The vertical module of a bench stage is screwed to an adapter plate from behind. The module's aluminium back is too thin to thread, so something inside it must receive the screws.

- Two slots run along the back, one for each row of screws. Each has a 6.6 mm mouth between 3 mm lips; behind them is a space 10.5 mm wide and 6.5 mm deep, open at the lower end of the module's body until a 12 mm end plate closes it.
- Each row has four M6 screws, 70 and 90 mm above and below the adapter's middle. They reach 5.5 mm past the lips and are tightened to 4 N m.
- The body's lower end, without the end plate, is 97 mm below the adapter's middle.
- Working load: up to 0.5 kN per screw.
- The fitter can't see into the slot once the adapter is on, and the threads must be in line with the screws.
- Indoor use; 400 a year.

One bar with four threads replaces four loose nuts that would have to be found blind. It is sawn from bright S235 flat, 10 x 5 mm, which slides into the slot as bought; only drilling, tapping and blackening follow.

The length does the positioning. At 194 mm, with the threads 70 and 90 mm either side of its middle, the bar is in place when its end is flush with the body's lower end. The fitter feels that with a finger, before the end plate goes on.

An M4 thread in the middle takes a set screw, turned through the slot's mouth. It bears on the slot's floor and keeps the bar there until the adapter goes on.

Steel gives the M6 screws 5 mm of strong thread. Tightening to 4 N m pulls each with about 4 / (0.2 × 0.006) = 3.3 kN, well above the 0.5 kN working load.

CAD program (FreeCAD, mm):

```python
"""Z nut bar."""

import FreeCAD as App
import Part
from FreeCAD import Vector

NUT_BAR_W, NUT_BAR_T = 10, 5  # bright flat bar
PLATE_T = 12
BASE_T = 15
CARRIAGE_TOP = 73
W = 120
Z_L = 447
FOOT_T = 12
ADAPTER_SCREW_Z = (-90, -70, 70, 90)
Z_TOP = 498
Y_HEIGHT = BASE_T + CARRIAGE_TOP + FOOT_T + W / 2
ADAPTER_AT = Z_TOP - Y_HEIGHT
Z_BAR_L = 2 * (Z_L - PLATE_T - ADAPTER_AT)


def thread(d, z):
    return Part.makeCylinder(d / 2, NUT_BAR_T, Vector(0, -NUT_BAR_T / 2, z), Vector(0, 1, 0))


def nut_bar_threads(places):
    """The set screw bears on the slot's floor and keeps the bar in its place."""
    return [thread(6, z) for z in places] + [thread(4, 0)]


Z_BAR_HOLES = nut_bar_threads(ADAPTER_SCREW_Z)

length = Z_BAR_L
holes = Z_BAR_HOLES

part = Part.makeBox(NUT_BAR_W, NUT_BAR_T, length, Vector(-NUT_BAR_W / 2, -NUT_BAR_T / 2, -length / 2))

result = part.cut(holes)
Part.show(result)
```
